The upper arm of a small robot rolls ±90° about its own length, and this part closes its rear end. Use the roll axis as datum, with z up and y across. A fixed pin on the axis carries a 6 × 13 × 5 mm bearing that belongs in this part. The pin's post ends 1.5 mm behind the part. The roll servo's back lies against its front, 6 mm further forward than its rear face, with M2.5 threads at y = ±13.5, z = −10.5 and 41.5. A channel over the top, 54 mm wide inside with its underside at z = 49, 2.5 mm inside bends and flanges down to z = 24, has holes for M3 screws in both flanges at z = 29.5 and 39, at the middle of the 6 mm. A fixed bar, 16 mm wide, runs below with its top at z = −31. The servo stalls at 10.6 N m, and the bearing sees up to about 200 N. We make five a year.

The servo's reaction enters at its back and must leave through the channel's flanges, with a true bearing seat in between. A 6 mm plate milled from 6061 does all three, then it is black anodised with the bearing seat masked: a 10 µm film would close the bore by another 0.01 mm and pinch the bearing.

The 12.99 mm seat is 5 mm deep and opens to the rear. A 1 mm shoulder with an 11 mm throat stops the outer ring. Four countersunk M2.5 screws hold the servo and lie flush towards the post. They are about 29 mm from their common centre, so stall puts 90 N on each.

Above z = 24 the plate is 54 mm wide and fills the channel, with two M3 threads in each edge. Below, it narrows to 36.5 mm. At full width, a square lower corner would swing at √(27² + 15.5²) = 31 mm and touch the bar; now it stays within 24 mm.

A window of 22 × 30 mm saves about 10 g and leaves 5.5 mm of metal above the bearing seat.

The part in CadQuery (millimetres):

```python
"""Rear bulkhead. Origin on the roll axis, 43 mm behind the part's rear face; X runs forward, toward the servo."""

import math
import cadquery as cq

SHEET = 2.5
BEND_R = 2.5
LEAD_IN = 0.3
BEARING_FIT = 0.01  # a k5 seat under an inner ring, a K7 bore round an outer one
PITCH = {2: 0.4, 2.5: 0.45, 3: 0.5, 4: 0.7, 5: 0.8, 6: 1, 10: 1, 12: 1, 25: 1.5}  # M10 to M25: connector threads
CLEARANCE = {2: 2.4, 2.5: 2.9, 3: 3.4, 4: 4.5, 5: 5.5, 6: 6.6, 8: 9}
HEADS = {  # diameter, height, key
    "ISO10642": {2.5: (5.6, 1.55, 1.5), 3: (6.72, 1.86, 2), 4: (8.96, 2.48, 2.5), 5: (11.2, 3.1, 3)},
}
BEARINGS = {"6708": (40, 50, 6), "6706": (30, 37, 4), "686": (6, 13, 5), "CRB3005": (30, 41, 5)}  # bore, outside, width

LARGE_WIDTH, LARGE_DEPTH = 33.5, 44
LARGE_HORN = 2.5  # horn face above the case
LARGE_CORNERS = (-10.5, 41.5, 13.5)  # holes in the front and back faces: x at the nose, x at the tail, y
FRONT_POST = 95.5
ROLL_PIN_D, ROLL_SEAT_D, ROLL_BEARING_W = BEARINGS["686"]
ROLL_SEAT = ROLL_SEAT_D - BEARING_FIT
ROLL_THROAT = 11
REAR_BULKHEAD = (43, FRONT_POST - LARGE_HORN - LARGE_DEPTH)
REAR_WINDOW = (-11, 11, 12, 42, 5)
CHEEK_Y = LARGE_DEPTH / 2 + LARGE_HORN
CHANNEL_Y = CHEEK_Y + SHEET
CHANNEL_TOP = 51.5
CHANNEL_EDGE = 24
UNDER_CHANNEL = CHANNEL_TOP - SHEET
CHANNEL_ROWS = (29.5, 39)
ROLL_SERVO_SCREWS = [(z, s * LARGE_CORNERS[2]) for z in LARGE_CORNERS[:2] for s in (1, -1)]


def seat(x, d, depth, throat, length):
    """A bearing seat with its lead-in, its shoulder and the throat behind."""
    return (
        cq.Workplane("XY", origin=(x, 0, 0))
        .polyline([
            (0, 0), (0, d / 2 + LEAD_IN), (LEAD_IN, d / 2), (depth, d / 2),
            (depth, throat / 2), (length, throat / 2), (length, 0),
        ])
        .close()
        .revolve(360, (0, 0, 0), (1, 0, 0))
    )


def tapped(x, y, z, m, depth):
    """A blind tapped hole that runs from its mouth toward -y."""
    r, core = m / 2, (m - PITCH[m]) / 2
    drilled = depth + 3 * PITCH[m]  # a blind tap needs room under its tip
    return (
        cq.Workplane("XY", origin=(x, y, z))
        .polyline([
            (0, 0), (r, 0), (r, -depth), (core, -depth),
            (core, -drilled), (0, -drilled - core * math.tan(math.radians(31))),
        ])
        .close()
        .revolve(360, (0, 0, 0), (0, 1, 0))
    )


narrow, (x0, x1) = LARGE_WIDTH / 2 + 1.5, REAR_BULKHEAD
half = [(narrow, -15.5), (narrow, 12), (CHANNEL_Y, CHANNEL_EDGE), (CHANNEL_Y, UNDER_CHANNEL)]
body = (
    cq.Workplane("YZ", origin=(x0, 0, 0))
    .polyline(half + [(-y, z) for y, z in reversed(half)])
    .close()
    .extrude(x1 - x0)
)
for (_, level), radius in zip(half, (4, 8, 2, BEND_R + 0.5)):
    body = body.edges("|X").filter(lambda e: abs(e.Center().z - level) < 0.001).fillet(radius)

y0, y1, z0, z1, window_r = REAR_WINDOW
window = (
    cq.Workplane("YZ", origin=(x0, (y0 + y1) / 2, (z0 + z1) / 2))
    .rect(y1 - y0, z1 - z0)
    .extrude(x1 - x0)
    .edges("|X")
    .fillet(window_r)
)
body = body.cut(window).cut(seat(x0, ROLL_SEAT, ROLL_BEARING_W, ROLL_THROAT, x1 - x0))

body = (
    body.copyWorkplane(cq.Workplane("ZY", origin=(x0, 0, 0)))
    .pushPoints(ROLL_SERVO_SCREWS)
    .cskHole(CLEARANCE[2.5], HEADS["ISO10642"][2.5][0], 90)
)

for row in CHANNEL_ROWS:
    screw = tapped((x0 + x1) / 2, CHANNEL_Y, row, 3, 6.5)
    body = body.cut(screw).cut(screw.mirror("XZ"))

result = body
```
